A small two-wheeled table robot needs a third point of support under its nose. This part slides on the table at up to 0.45 m/s in any direction while the robot drives and turns, and may take the robot's whole weight of 8 N when it rocks forward. It hangs from a beam whose underside is 10.1 mm above the table. The beam is 7.8 mm thick and has a vertical 4.85 mm hole, with a 5.6 mm recess 1 mm deep at each end. A servo lies over this hole, 0.1 mm above the beam, so nothing may stand out at the top. Students fit and remove it by hand, without tools. We need 1,000 a year.

The part has to slide, and to spring into a hole, so I make it of acetal in one injection moulding: a domed foot under a snap pin.

The foot is 7.4 mm across, as wide as a beam, and its edge is rounded by 2.2 mm so that it rides over small steps. That leaves a flat 3 mm across. At 8 N the pressure there is 8 / 7.1 = 1.1 MPa, which is low for acetal.

The pin is hollow and split by a 1.8 mm slot, so its two halves can close as they pass the hole. Barbs of 5.45 mm then open in the far recess. Their holding faces slope too, so a firm pull brings the skid out. A core from the pin's end hollows the foot as well, to 2 mm above the table. This keeps the foot's wall near 2.4 mm instead of a solid lump that would sink.

The model, in CadQuery:

```python
"""Skid. A domed foot under a friction pin. z = 0 lies 10 mm above the table, and the pin points up."""

import math
import cadquery as cq

PITCH = 8.0
BEAM_W = 7.4
BEAM_T = 7.8
PIN_D = 4.75  # 0.1 less than the beam's hole
PIN_RIDGE_D, PIN_BORE, BORE_TAPER = 4.94, 2.9, 0.01  # a ridge on each half of the split shank springs against a beam's hole
COLLAR_D, COLLAR_T = 5.45, 2.0
BARB_D, BARB_W, BARB_T, BARB_TIP_D = 5.45, 3.0, 0.9, 4.5
BARB_BACK = math.tan(math.radians(25))  # slope of the face that holds: a hand can still pull it out
SLOT_W, SLOT_L = 1.8, 6.5
END_GAP = 0.15  # pins and axles end this far short of a whole pitch
SKID_H = 10.0


def barbed(diameter, tip):
    """Outline of a shank up to its tip. The barb has a ramp on both sides: a hand pushes it in and pulls it out."""
    crest = tip - BARB_T + 0.15
    return [(diameter / 2, 0), (diameter / 2, crest - BARB_BACK * (BARB_D - diameter) / 2), (BARB_D / 2, crest), (BARB_D / 2, crest + 0.1), (BARB_TIP_D / 2, tip)]


def pin_end(length=PITCH):
    """One end of a friction pin, from z = 0 up: a hollow, split shank with two barbs that snap into a hole's recess."""
    tip = length - END_GAP
    outline = [(PIN_BORE / 2 - BORE_TAPER * tip, 0), *barbed(PIN_RIDGE_D, tip), (PIN_BORE / 2, tip)]
    envelope = (
        cq.Workplane("XY")
        .circle(PIN_D / 2)
        .extrude(tip)
        .union(cq.Workplane("XY").rect(3 * BARB_D, BARB_W).extrude(tip))
    )
    slots = (
        cq.Workplane("XY")
        .pushPoints([(0, 0, tip - k * PITCH - SLOT_L) for k in range(int(length // PITCH))])
        .box(SLOT_W, 2 * BARB_D, SLOT_L, centered=(True, True, False))
    )
    return (
        cq.Workplane("XZ")
        .polyline(outline)
        .close()
        .revolve(360, (0, 0), (0, 1))
        .intersect(envelope)
        .cut(slots)
    )


bore = (
    cq.Workplane("XZ")
    .polyline([
        (0, COLLAR_T / 2 - (SKID_H - 1)),
        (PIN_BORE / 2 - 0.25, COLLAR_T / 2 - (SKID_H - 1)),
        (PIN_BORE / 2 - 0.08, COLLAR_T / 2),
        (0, COLLAR_T / 2),
    ])
    .close()
    .revolve(360, (0, 0), (0, 1))
)

skid = (
    cq.Workplane("XY", origin=(0, 0, -SKID_H))
    .circle(BEAM_W / 2)
    .extrude(SKID_H + (PITCH - BEAM_T) / 2)
    .faces("<Z")
    .edges()
    .fillet(2.2)
    .union(cq.Workplane("XY").circle(COLLAR_D / 2).extrude(COLLAR_T / 2))
    .cut(bore)
    .union(pin_end())
)

result = skid
```
